Each vacuum pump needs two identical pipes, 6,000 a year, one leading air in from a filter and one leading it out to a muffler, and each also carries the filter or muffler at its end. From the face of the pump's port, an Rp 3/4 thread that opens upward, the other port lies 123.1 mm higher; it is also Rp 3/4, faces back toward the pump's port, and its face is 60.5 mm to the side of that port's axis. The pipe passes 28 m³/h of air, at down to 65 mbar absolute on one side and up to 130 °C on the other, and must stand a hand pushing down with 200 N on the filter, 97 mm out from the pump port's axis.

One bent tube with a taper thread at each end does the job without elbows or their extra joints. Only 60.5 mm lies between port axis and filter face, so the bend has to be tight: 30 mm radius on a 26.9 mm tube. That leaves a 42.5 mm straight leg, enough for the thread and for the jaws that hold it.

The outside of such a bend stretches by about 13.45 / 30 = 45 %. Plated carbon steel would split, so the tube is stainless 304.

The wall is 2.9 mm, since the thread cuts 1.16 deep and the taper takes more; 1.2 mm remains at the tip. Where the pipe enters the pump, the ring under the thread is 24.3 over 21.1 mm, with a section modulus of 600 mm³. The hand's push gives 200 × 97 / 600 = 32 MPa there, far below yield. Each end screws 12 mm into its port.

The part in build123d (millimetres):

```python
"""Pipe, from its lower tip, which sits 12 below the face of the pump's port; z points up, x toward the other port."""

from build123d import *

AXIS_H = 88.9  # shaft height of a NEMA 56 motor
PORT_D = 26.44
PIPE_TAPER, PIPE_GAUGE, PIPE_GRIP = 1 / 16, 9.5, 12  # R 3/4 ends: hand tight at the gauge length, then one to two turns with the wrench
OFFSET = 7
PORT_X = 66
PORT_TOP = 81
PIPE_D = 26.9
PIPE_WALL = 2.9
PIPE_CONE = 20
BEND_R = 30
PIPE_H = 286
FILTER_X = 163
PIPE_TIP_D = PORT_D - PIPE_TAPER * PIPE_GAUGE
HEAD_HALF = 36.5
PIPE_FOOT = AXIS_H - OFFSET + PORT_TOP - PIPE_GRIP
PIPE_RISE, PIPE_REACH = PIPE_H - PIPE_FOOT, FILTER_X - HEAD_HALF + PIPE_GRIP - PORT_X


def outline(points):
    """A face through (x, y) or (x, y, corner radius)."""
    face = Face(Wire.make_polygon([p[:2] for p in points]))
    for x, y, radius in (p for p in points if len(p) == 3):
        face = face.fillet_2d(radius, [face.vertices().sort_by_distance((x, y, 0))[0]])
    return face if face.normal_at().Z > 0 else -face


def turned(points):
    """A solid about z from its half section."""
    with BuildPart() as part:
        with BuildSketch(Plane.XZ):
            add(outline(points))
        revolve(axis=Axis.Z)
    return part.part


# Stainless, since plated steel would split in so tight a bend
with BuildPart() as pipe:
    with BuildLine(Plane.XZ):
        FilletPolyline((0, 0), (0, PIPE_RISE), (PIPE_REACH, PIPE_RISE), radius=BEND_R)
    with BuildSketch():
        Circle(PIPE_D / 2)
        Circle(PIPE_D / 2 - PIPE_WALL, mode=Mode.SUBTRACT)
    sweep()
    with Locations(Plane.XY, Plane((PIPE_REACH, 0, PIPE_RISE), z_dir=(-1, 0, 0))):
        add(turned([(PIPE_TIP_D / 2, 0), (PIPE_D, 0), ((PIPE_TIP_D + PIPE_TAPER * PIPE_CONE) / 2, PIPE_CONE)]), mode=Mode.SUBTRACT)

result = pipe.part
```
